Two drag chains bring cables and oil hoses to a saw's moving saddle. One arm, standing out level from the saddle, pulls both chains along.

- It starts at an upright steel foot plate, 60 mm wide. Datum: that plate's face, on its upright centre line.
- The cable chain's end, 100 mm wide, lies on top of the arm, centred 410 mm out.
- The hose chain's end, 54 mm wide, hangs beneath, centred 302 mm out. The two seats lie 20 mm apart in height.
- Each end has two M6 screws, 15 mm either side of the arm's middle.
- Allow 300 N at each chain end, in any direction.
- Splashed with water; 120 a year.

The two seats are 20 mm apart, one facing up and one down. A flat bar-shaped plate 20 mm thick offers both with no added brackets. It is S235, cut by laser and welded to the foot plate, whose 60 mm width it shares.

The worst load is downwards, across the thin way. At the root the moment is 300 x (0.410 + 0.302) = 214 N m, and the section modulus is 60 x 20² / 6 = 4,000 mm³, so the stress is 53 MPa. The outer seat sinks about 1.3 mm, which a chain does not notice. Along the travel the plate stands on its 60 mm side and sees 18 MPa.

The arm is 465 mm long, so the wide chain end is supported to its outer edge at 460 mm. Four M6 threads run straight through, drilled in a jig, and serve from above or below.

CAD program (CadQuery, mm):

```python
"""Tow arm."""

import cadquery as cq

HEAVY_PLATE = 30
CHEEK_Y = 172
TOW_ARM = (60, 465, 20)
TOW_Y = CHEEK_Y + HEAVY_PLATE + TOW_ARM[2]
CHAIN_HOLES = (40, 70)
CHAIN_GRIP, BEAM_CHAIN_Y, OIL_CHAIN_Y = sum(CHAIN_HOLES) / 2, 632, 524


def anchor_holes(x, y):
    """For a drag chain's end."""
    return [(x + along - CHAIN_GRIP, y) for along in CHAIN_HOLES]


wide, long, thick = TOW_ARM

result = (
    cq.Workplane("XY")
    .box(wide, long, thick, centered=(True, False, False))
    .pushPoints(anchor_holes(0, BEAM_CHAIN_Y - TOW_Y) + anchor_holes(0, OIL_CHAIN_Y - TOW_Y))
    .circle(6 / 2)
    .cutBlind(thick)
)
```
